Inside a 60,000 rpm motor, this part carries the rotor's rear bearing. Zero is the shield's face toward the motor, where it rests on a narrow step in a Ø26 housing bore. A screwed neck presses on its other side, at 7.5 mm, over everything outside Ø23.

The bearing, 13 x 4 mm, has its front face at zero. A wave spring of 12.6 mm outside diameter sits behind it, works at 2 mm height and pushes with 12 N, so the bearing has to slide. Five motor leads run to the rear in insulating bushes, Ø2.92, on a 19.5 mm circle at 60° steps. Cooling air at 30 l/min comes the other way.

A 2 mm pin points inward from the housing, 2 mm behind zero, between radii of 14.9 and 8.9 mm. It must stop the shield from turning as the neck is tightened, or the leads would twist. Yearly quantity is 500.

The bearing seat must be true to the outside, so both are ground in one holding on a turned disc of stainless 303. The outside is Ø25.98 for the Ø26 bore, and the disc is 7.5 mm thick so that the neck clamps it on the step.

The seat is Ø13.01, which lets the spring slide the bearing. It is blind and 6 mm deep: 4 mm for the bearing and 2 mm for the compressed spring. A 1.5 mm floor takes the 12 N.

Six Ø3 holes lie on the 19.5 mm circle. Five take the lead bushes, and the sixth is left open for air. About 1.7 mm of wall remains on both sides of them, to the seat and to the outside.

A radial slot, 2.1 mm wide and 4 mm deep, is open toward the motor, midway between two holes. The shield drops over the pin as it goes in, before the neck touches it, and the leads stay straight.

The model, in build123d:

```python
"""End shield. Carries the rotor's rear bearing in a blind seat; leads and cooling air pass through its holes, and its slot goes over the pin."""

from build123d import *

EDGE = 0.3
PILOT_PLAY = 0.04
SEAT_PLAY = 0.01
BODY_D = 30  # outside of the motor housing; the pin's place is counted from it
MOTOR_BEARING = (5, 13, 4)
SPRING_GAP = 2
BODY_PILOT_D = 26
SHIELD_Z = 71
NECK_FOOT_Z = 78.5
LEAD_PCD, LEAD_HOLE_D, SHIELD_HOLES = 19.5, 3, 6
SHIELD_PIN_L = 6
SHIELD_PIN_SUNK = 0.1
PIN_SLOT_W, PIN_SLOT_DEPTH = 2.1, 4
SHIELD_PIN_R = BODY_D / 2 - SHIELD_PIN_SUNK - SHIELD_PIN_L


def half_section(*corners, blend=chamfer):
    """Half the section of a round piece. A corner is (diameter, z), with a third size if it is chamfered or rounded."""
    with BuildSketch() as sketch:
        Polygon(*[(d / 2, z) for d, z, *_ in corners], align=None)
        for d, z, *size in corners:
            if size:
                blend(sketch.vertices().sort_by_distance((d / 2, z, 0))[0], size[0])
    return Plane.XZ * sketch.sketch


outside, top, seat = BODY_PILOT_D - PILOT_PLAY / 2, NECK_FOOT_Z - SHIELD_Z, MOTOR_BEARING[2] + SPRING_GAP
bore = MOTOR_BEARING[1] + SEAT_PLAY
with BuildPart() as shield:
    revolve(half_section((bore, 0, EDGE), (outside, 0, 0.2), (outside, top, EDGE), (0, top), (0, seat), (bore, seat)), Axis.Z)
    with PolarLocations(LEAD_PCD / 2, SHIELD_HOLES):
        Hole(LEAD_HOLE_D / 2)
    with BuildSketch():
        SlotCenterPoint((0, BODY_D / 2), (0, SHIELD_PIN_R), PIN_SLOT_W)
    extrude(amount=PIN_SLOT_DEPTH, mode=Mode.SUBTRACT)

result = shield.part
```
